A shuttle's centre cover is a 2 mm steel sheet that hooks onto pins by sliding 8 mm toward the rear. Something at its rear end must stop it from sliding off again. That is your part; it stays with the cover when the cover is removed.

Measure down from the cover's underside. The rear panel, 3 mm thick, stands upright under the cover's end. It has two holes for M5 x 10 button screws, 11 mm down and 35 mm to each side of the middle. A circuit board starts 42 mm down. The screws are undone at each service from outside, with no access behind. Expect no more than somebody tugging at the cover, say 200 N. We make 200 machines a year.

With no access behind the panel, the threads have to be in the tab itself. An M5 x 10 screw has 7 mm left after the 3 mm panel, so the tab is 6 mm thick. That gives 1.2 diameters of thread, which outlasts repeated servicing and is far more than 200 N asks.

The tab is a flat piece of S235, laser-cut and tapped in a jig, then welded under the cover and powder-coated with it, with the threads plugged to keep the powder out. Mild steel welds readily to the thin sheet.

It is 100 mm long, which leaves 15 mm beyond each screw, and 20 mm high, so 9 mm remain below the holes and the circuit board stays well clear. The lower corners are rounded to 4 mm, since they hang free when the cover is carried. The upper edge is straight, for the weld, which runs only on the side away from the panel: a bead on the other side would hold the tab off it.

CAD program (build123d, mm):

```python
"""Cover tab. Welded under the centre cover's rear end; X across the shuttle, Y up, with the cover's underside at Y = 119. Two screws through the rear panel hold it."""

import math
from build123d import *

HEIGHT = 125
COVER_TOP = HEIGHT - 4  # the cover's upper face
SKIN_T = 2
COVER_TAB, COVER_SCREWS = (100, 20, 6), [(-35, 108), (35, 108)]  # at the rear
UP = Vector(0, 0, 1)
DOWN = Vector(0, 0, -1)


def frame(origin, z=UP, x=None):
    return Location(Plane(origin, x_dir=x, z_dir=z))


def both_ways(half):
    """An outline that is the same on both sides of the Y axis, from its half on +X."""
    return [*half, *[(-x, y) for x, y in reversed(half) if x]]


def outline(points, radius=0, only=None):
    """A sketch through these corners, rounded at all of them or at those listed."""
    with BuildSketch() as sketch:
        area = sum(a[0] * b[1] - b[0] * a[1] for a, b in zip(points, [*points[1:], points[0]]))
        Polygon(*(points if area > 0 else points[::-1]), align=None)
        if radius:
            fillet([v for v in sketch.vertices() if only is None or any(math.dist((v.X, v.Y), p) < 0.01 for p in only)], radius)
    return sketch.sketch


def drill(spots, into, d, depth, sink=0, core=0):
    """Holes from these spots. sink: the countersink's diameter; core: a blind hole's tap drill, which goes on to its point."""
    mouth = [(sink / 2, 0), (d / 2, (sink - d) / 2)] if sink else [(d / 2, 0)]
    deeper = depth + 3 * (d - core)
    foot = [(core / 2, depth), (core / 2, deeper), (0, deeper + 0.3 * core)] if core else [(0, depth)]
    with BuildPart(mode=Mode.PRIVATE) as hole:
        revolve(outline([(0, 0), *mouth, (d / 2, depth), *foot]).moved(Location(Plane.XZ)), Axis.Z)
    with Locations(*[frame(spot, into) for spot in spots]):
        add(hole.part, mode=Mode.SUBTRACT)


def at_z(points, z=0):
    return [(x, y, z) for x, y in points]


width, height, thickness = COVER_TAB
with BuildPart() as tab:
    corners = both_ways([(width / 2, COVER_TOP - SKIN_T - height), (width / 2, COVER_TOP - SKIN_T)])
    extrude(outline(corners, 4, [corners[0], corners[-1]]), thickness)
    drill(at_z(COVER_SCREWS, thickness), DOWN, 5, thickness)

result = tab.part
```
